Three hollow rotary drives in each welding robot set need a fixed tube that leads cables, or in one drive a 36 mm copper shaft, through the middle and keeps gear grease away from them; that makes 750 a year. Measured from the housing's reducer face, positive toward the output, the tube is held in a 62 H7 bore from −75 to −50 mm, which opens on a flat shoulder. It carries the inner ring of a 60 × 78 × 10 ball bearing from −44 to −34, passes a turning reducer bore of 62, and ends in a turning 60 × 75 × 8 shaft seal that lies from 57 to 65, with its lip at 59.5. Gear forces load the bearing with up to 1,000 N, and in one of the three drives an expanding cable seal made for a 52 mm bore grips inside the housing end, where the casting and its bore stop at −73 and the tube stands out by 2 mm.

The cable seal sets the bore at 52 and the shaft seal sets the outside at 60, so the wall is 4 mm. The bearing sits only 11 mm from the housing shoulder, and 1,000 N there hardly bends such a tube. I turn it from thick-walled C45 tube, which saves drilling out a bar, and leave it bare.

The foot is 62.09 mm for a press fit in the 62 H7 bore, with retaining compound, so it needs no screws and no grease gets past. A collar of 66, 6 mm thick, stops the tube on the shoulder at −50 and puts the bearing's back face at −44. From there the tube runs at 59.98, so the bearing slides on and the reducer's 62 bore clears it by 1 mm all round. It ends at 64, well past the seal's lip but still inside the seal. Every end has a 0.5 mm chamfer, which protects the cables but not the seal's lip. The tube is pushed through that lip, and a 60 mm shaft should lead it in from about 56 mm; with the chamfer alone the end would be 58.98 mm across, and could cut the lip or turn it back. So the outside tapers over the last 3.5 mm. The taper starts at 60.5, 1 mm past the lip, and runs at 29° to the axis down to 56.6 mm, from where the chamfer takes the end to 55.6. I have the taper polished and its edges rounded, so that nothing sharp meets the lip.

The part in CadQuery (millimetres):

```python
"""Cable tube."""

import cadquery as cq

HOLLOW_FACE = 57
GEAR_BACK = 44
GEAR_FLOOR = 50
MOTOR_BACK = 75
TUBE_D = 60
TUBE_BORE = 52
TUBE_SEAT = 62
TUBE_COLLAR = 66
TUBE_SEAL = (TUBE_D, 75, 8)  # DIN 3760, keeps the grease out of the cable way
EDGE = 0.5

TUBE_PRESS = 0.09
SLIDE = 0.02
TUBE_END = HOLLOW_FACE + TUBE_SEAL[2] - 1
TUBE_TIP = (56.6, 3.5)  # the taper that leads the tube through its seal's lip: across before the end's chamfer, and long; polished, with rounded edges

seat_r = (TUBE_SEAT + TUBE_PRESS) / 2
collar_r = TUBE_COLLAR / 2
tube_r = (TUBE_D - SLIDE) / 2
tip_r = TUBE_TIP[0] / 2
bore_r = TUBE_BORE / 2

profile = [
    # outside, from the motor end up
    (seat_r - EDGE, -MOTOR_BACK),
    (seat_r, -MOTOR_BACK + EDGE),
    (seat_r, -GEAR_FLOOR),
    (collar_r - EDGE, -GEAR_FLOOR),
    (collar_r, -GEAR_FLOOR + EDGE),
    (collar_r, -GEAR_BACK - EDGE),
    (collar_r - EDGE, -GEAR_BACK),
    (tube_r, -GEAR_BACK),
    (tube_r, TUBE_END - TUBE_TIP[1]),
    (tip_r, TUBE_END - EDGE),
    (tip_r - EDGE, TUBE_END),
    # bore, back down
    (bore_r + EDGE, TUBE_END),
    (bore_r, TUBE_END - EDGE),
    (bore_r, -MOTOR_BACK + EDGE),
    (bore_r + EDGE, -MOTOR_BACK),
]

result = cq.Workplane("XZ").polyline(profile).close().revolve(360, (0, 0, 0), (0, 1, 0))
```
